A small radio receiver rides on the outside of a racing drone's pod; its antenna sits apart from it, on a coaxial lead. Design its holder, which should go on without tools; 300 a year.

Use y to the rear and h above the deck. The pod's side plate is 7 mm thick. It has a square opening, 10.5 mm wide with 2.5 mm corner radii, centred at y = 48.5, h = 16. Both rims of the opening are chamfered 0.5 mm. Inside the pod, other parts begin 1.8 mm behind the plate.

The receiver measures 3 x 11 x 10 mm and weighs 1 g. It is put in from above and fixed with tape. Four thin wires and a 1.1 mm coaxial lead go from it through the opening. A propeller tip sweeps close by, so stay within 10 mm of the plate's outer face. Expect hard crashes and vibration.

The holder is an open-topped pocket with a hollow square spigot that snaps into the opening. The leads run through the spigot, so the one opening does both jobs.

The pocket's walls are 1.4 mm. It is 6.4 mm wide at the foot, which leaves 3.6 mm inside for the 3 mm receiver, and opens to 8.4 mm at the mouth for easy loading. That keeps it inside the 10 mm limit.

The spigot is 10.3 mm square with 1 mm walls. Slits free a tongue on its front and rear faces. Each tongue has a barb that stands 0.8 mm beyond the opening's edge, so it bears on the flat inner face outside the 0.5 mm chamfer. Bending 0.8 mm over 7.2 mm strains the tongue by 1.5 x 1 x 0.8 / 7.2² = 2.3%, which PA12 accepts. The tip ends 1.6 mm inside the plate, clear of the parts behind.

The barbs' bearing faces stand 7.2 mm from the pocket's back, 0.2 mm more than the plate's thickness. Sintering scatters by about 0.2 mm, and at exactly 7 mm a short spigot would leave the barbs on the chamfer, where a crash can pull them out. A long spigot has 0.4 mm of play, which the thin leads follow.

It is sintered upright, so the layers run along the tongues.

The part in CadQuery (millimetres):

```python
"""Receiver pocket. An open-topped, tapering pocket on the pod's left side. Its hollow spigot snaps into the side plate's opening by two tongues. x = 0 is the pod's middle, 21.5 inside the plate's outer face; z is the height above the deck"""

import cadquery as cq

POD_IN = 14.5
SIDE_T = 7
EDGE_CHAMFER = 0.5
POD_OUT = POD_IN + SIDE_T
PORT, PORT_R, PORTS = 10.5, 2.5, [(-42.5, 16.5), (48.5, 16)]  # (y, h) of the plate's two openings; the pocket uses the second
ROOF_WALL = 1.6
HUB_HALF = POD_IN - ROOF_WALL - 0.2  # the parts inside the pod reach this far from its middle
POCKET_W, POCKET_L, POCKET_Z, POCKET_WALL = (6.4, 8.4), 17, (10.6, 22.6), 1.4  # width at the foot and at the mouth


def rounded(width, height, radius):
    """A rectangle with rounded corners."""
    return cq.Sketch().rect(width, height).vertices().fillet(radius).reset()


(y, h), half, tip = PORTS[1], PORT / 2 - 0.1, HUB_HALF + 0.2


def tapered(wall):
    """The pocket's outer shape, or its cavity inside a wall."""
    foot, mouth = [
        rounded(wide - 2 * wall, POCKET_L - 2 * wall, 0.8).moved(cq.Location(cq.Vector(POD_OUT + wide / 2, y, z)))
        for wide, z in zip(POCKET_W, (POCKET_Z[0] + wall, POCKET_Z[1]))
    ]
    return cq.Workplane("XY").placeSketch(foot, mouth).loft()


pocket = tapered(0).cut(tapered(POCKET_WALL))

spigot_plane = cq.Workplane("YZ", origin=(tip, y, h))
length = POD_OUT - tip
bore = spigot_plane.placeSketch(rounded(2 * half - 2, 2 * half - 2, PORT_R - 1)).extrude(length)
slots = spigot_plane.rarray(1, 5, 1, 2).rect(PORT, 0.8).extrude(length)
spigot = spigot_plane.placeSketch(rounded(2 * half, 2 * half, PORT_R)).extrude(length).cut(bore).cut(slots)
pocket = pocket.union(spigot)

crest = PORT / 2 + EDGE_CHAMFER + 0.3  # the barbs bear on the side's inner face, beyond the port's chamfer
bearing = POD_IN - 0.2  # play, so that a spigot sintered short still brings them past the chamfer
for s in (1, -1):
    barb = [(bearing, half), (bearing, crest), (bearing - 0.2, crest), (tip, half)]
    pocket = pocket.union(
        cq.Workplane("XY", origin=(0, y, h))
        .polyline([(x, s * dy) for x, dy in barb])
        .close()
        .extrude(2.1, both=True)
    )

pocket = pocket.cut(cq.Workplane("YZ", origin=(POD_OUT, y, h)).circle(3.2).extrude(2))

result = pocket
```
